A diesel tank sits astride an engine's bell housing, and this part closes it underneath, between the two legs and below them, on 40 machines a year. The datum is the crankshaft's axis and the front face of the housing's flange, which is 280 mm across and 12 mm thick; ahead of it the housing is 188 mm across, and the engine moves up to 6 mm. The tank's front and rear walls stand 67 and 14 mm ahead of the datum at the legs' feet, 3 mm below the axis, and spread evenly to 110 mm ahead and 27 mm behind at 156 mm above it; the outer walls are 224 to 239 mm from the middle at the feet, and each leg needs a fuel outlet at 190 mm.

A seam that leaks here drips fuel beside the engine, so I want as few as possible. One 2 mm DC01 sheet with four bends forms the roof, both inner walls and both feet, and only its edges are welded.

The roof's inner face is 156 mm above the axis and the walls are 148 mm from the middle. Less the sheet, the roof clears the flange by 154 − 140 = 14 mm. The walls taper with the tank's legs, and where they pass the flange they also keep about 14 mm. The tightest spot is lower, 27 mm above the axis: there the walls' rear edges are 6.2 mm ahead of the flange and 8.5 mm outside its rim, so the gap is √(6.2² + 8.5²) = 10.5 mm. The engine's 6 mm leaves 4.5.

Each foot has a 10 mm hole at 190 mm from the middle, at the leg's lowest level, so that the leg drains. A threaded boss is welded under it, since 2 mm of sheet can't hold a tap's thread.

The model, in build123d:

```python
"""Tank tunnel. x forward, y left, z up; the crankshaft's axis is at y = 0, z = 400, and the front face of the housing's flange at x = -188."""

import itertools
import math
from build123d import *
from build123d.topology import SkipClean

SIDES = (1, -1)  # left, right
X, Y, Z = Vector(1, 0, 0), Vector(0, 1, 0), Vector(0, 0, 1)
TANK_T, TANK_X, TANK_Y = 2, (-69, -224), (210, 253)  # front, rear
TANK_KNEE = 590
TANK_FOOT = 397
TANK_FOOT_X = (-121, -174)
TANK_TUNNEL = (148, 556)
FUEL_TAP_Y = 190
FUEL_RETURN = (110, 735)
FUEL_HOLE = 10


def place(point, way=Z, x_dir=None):
    """A place whose Z points along way."""
    return Location(Plane(Vector(point), z_dir=way, x_dir=x_dir or (Y if abs(Vector(way).normalized().X) > 0.999 else X - Vector(way) * (Vector(way).X / Vector(way).length ** 2))))


def bores(places, d, depth):
    """Holes under screws: from each place, against its Z."""
    return [at * Solid.make_cylinder(d / 2, depth, Plane((0, 0, -depth))) for at in places]


def edges_of(points):
    return zip(points, [*points[1:], points[0]])


def inset(points, margins):
    """An anticlockwise outline with its edges moved inward, all by one margin or each by its own."""
    margins = margins if isinstance(margins, list) else [margins] * len(points)
    lines = []
    for (a, b), margin in zip(edges_of(points), margins):
        nx, ny = (a[1] - b[1]) / math.dist(a[:2], b[:2]), (b[0] - a[0]) / math.dist(a[:2], b[:2])
        lines.append((nx, ny, nx * a[0] + ny * a[1] + margin))
    return [((p[2] * q[1] - q[2] * p[1]) / (p[0] * q[1] - q[0] * p[1]), (p[0] * q[2] - q[0] * p[2]) / (p[0] * q[1] - q[0] * p[1])) for p, q in zip([lines[-1], *lines], lines)]


def perforation(zone, pattern):
    """The wires of a field of holes inside an outline. pattern: (shape, (w, h), (pitch across, pitch up), stagger)."""
    shape, (w, h), (du, dv), stagger = pattern
    inside = lambda u, v: sum((a[1] > v) != (b[1] > v) and u < a[0] + (v - a[1]) * (b[0] - a[0]) / (b[1] - a[1]) for a, b in edges_of(zone)) % 2
    us, vs = [p[0] for p in zone], [p[1] for p in zone]
    columns, rows = int((max(us) - min(us) - w) / du) + 1, int((max(vs) - min(vs) - h) / dv) + 1
    hole = Wire.make_circle(w / 2) if shape == "round" else Wire.make_polygon(corners_ring(w, h) if shape == "slot" else [(0, -h / 2), (w / 2, 0), (0, h / 2), (-w / 2, 0)])
    centres = [((min(us) + max(us)) / 2 + (i - (columns - 1) / 2 + stagger * (k % 2)) * du, (min(vs) + max(vs)) / 2 + (k - (rows - 1) / 2) * dv) for k in range(rows) for i in range(columns)]
    return [Pos(*c) * hole for c in centres if all(inside(*p) for p in corners_ring(w, h, c))]


def pierced(face, wires):
    return Face(face.outer_wire(), [*face.inner_wires(), *wires])


def plane_of(points):
    """The plane of an outline, its X level."""
    loop = [Vector(p) for p in points]
    normal = sum((a.cross(b) for a, b in edges_of(loop)), Vector()).normalized()
    return Plane(loop[0], x_dir=Z.cross(normal) if abs(normal.Z) < 0.999 else X - normal * normal.X, z_dir=normal)


def flat_in(plane, points):
    return [tuple(plane.to_local_coords(Vector(p)))[:2] for p in points]


def face_of(points):
    return Face(Wire.make_polygon(points))


def folded(t, panels, cuts=(), radius=None, pattern=None, margin=12, plain=()):
    """Sheet metal. panels: flat outlines on one face of the sheet, anticlockwise as seen from the side that the metal lies on.
    Where two panels have an edge in common, the sheet is bent. cuts: faces that are cut out of the panel they lie in; pattern perforates each panel that plain doesn't number."""
    radius = radius or 1.5 * t
    loops = [[Vector(p) for p in panel] for panel in panels]
    planes = [plane_of(loop) for loop in loops]
    waste = [[c for c in cuts if all(abs(plane.to_local_coords(Vector(v)).Z) < 0.001 for v in (c.center(), *c.vertices()))] for plane in planes]
    bends = []
    for i, k in itertools.combinations(range(len(loops)), 2):
        for a, b in edges_of(loops[i]):
            if any(a == d and b == c for c, d in edges_of(loops[k])):
                along = (b - a).normalized()
                inward = planes[i].z_dir.cross(along), along.cross(planes[k].z_dir)
                angle = math.copysign(planes[i].z_dir.get_angle(planes[k].z_dir), -inward[1].dot(planes[i].z_dir))
                reach = radius if angle > 0 else -radius - t
                back = reach * math.tan(math.radians(angle / 2))
                p, q = a - along * 2 * t, b + along * 2 * t  # past the bend's ends, as its relief
                for n, way in zip((i, k), inward):
                    waste[n].append(face_of([p - way * t, q - way * t, q + way * back, p + way * back]))
                bends.append((i, k, a, along, [way * back for way in inward], angle, reach))
    faces = [[f for f in (face_of(loop).cut(*gone).faces() if gone else [face_of(loop)]) if f.area > 10 * t * t] for loop, gone in zip(loops, waste)]
    solids = []
    for i, k, a, along, backs, angle, reach in bends:
        runs = [[sorted((e @ end - a).dot(along) for end in (0, 1)) for f in faces[n] for e in f.edges() if all((e @ end - a - back).cross(along).length < 0.001 for end in (0, 1))]
                for n, back in zip((i, k), backs)]
        for one, other in itertools.product(*runs):
            if min(one[1], other[1]) - max(one[0], other[0]) > t:
                p, q, up = a + backs[0] + along * max(one[0], other[0]), a + backs[0] + along * min(one[1], other[1]), planes[i].z_dir
                solids.append(Solid.revolve(face_of([p, q, q + up * t, p + up * t]), abs(angle), Axis(p - up * reach, along * math.copysign(1, angle))))
    for n, (own, loop, plane) in enumerate(zip(faces, loops, planes)):
        wires = [plane.location * w for w in perforation(inset(flat_in(plane, loop), margin), pattern)] if pattern and n not in plain else []
        solids += [Solid.extrude(pierced(face, wires) if wires else face, plane.z_dir * t) for face in own]
    with SkipClean():
        return solids[0].fuse(*solids[1:], glue=True, tol=0.0001)


def handed(panels, side):
    return panels if side > 0 else [other_side(panel) for panel in panels]


def from_front(points, x, way=X):
    return [place((x, *p), way) for p in points]


def other_side(points):
    """The same outline on the other side of the machine."""
    return [Vector(p.X, -p.Y, p.Z) for p in map(Vector, reversed(points))]


def corners_ring(w, h, centre=(0, 0)):
    return [(centre[0] + a * w / 2, centre[1] + b * h / 2) for a, b in ((-1, -1), (1, -1), (1, 1), (-1, 1))]


def tank_y(x):
    return TANK_Y[0] + (x - TANK_X[0]) * (TANK_Y[1] - TANK_Y[0]) / (TANK_X[1] - TANK_X[0])


def tank_x(end, z):
    """Where the front (0) or the rear wall (1) lies below its knee."""
    return TANK_X[end] + (TANK_FOOT_X[end] - TANK_X[end]) * (TANK_KNEE - z) / (TANK_KNEE - TANK_FOOT)


FUEL_PORTS = [place((sum(TANK_FOOT_X) / 2, side * FUEL_TAP_Y, TANK_FOOT - TANK_T), -Z, -Y * side) for side in SIDES] + from_front([FUEL_RETURN], TANK_X[1] - TANK_T, -X)

inner, roof = TANK_TUNNEL
feet, tops = [(x, inner, TANK_FOOT) for x in TANK_FOOT_X], [(tank_x(end, roof), inner, roof) for end in (0, 1)]
half = [[feet[0], feet[1], *((x, tank_y(x), TANK_FOOT) for x in TANK_FOOT_X[::-1])], [feet[1], feet[0], *tops]]
with BuildPart() as tunnel:
    add(folded(TANK_T, [[*other_side(tops)[::-1], *tops[::-1]], *half, *handed(half, -1)]))
    add(bores(FUEL_PORTS[:2], FUEL_HOLE, TANK_T), mode=Mode.SUBTRACT)

result = tunnel.part
```
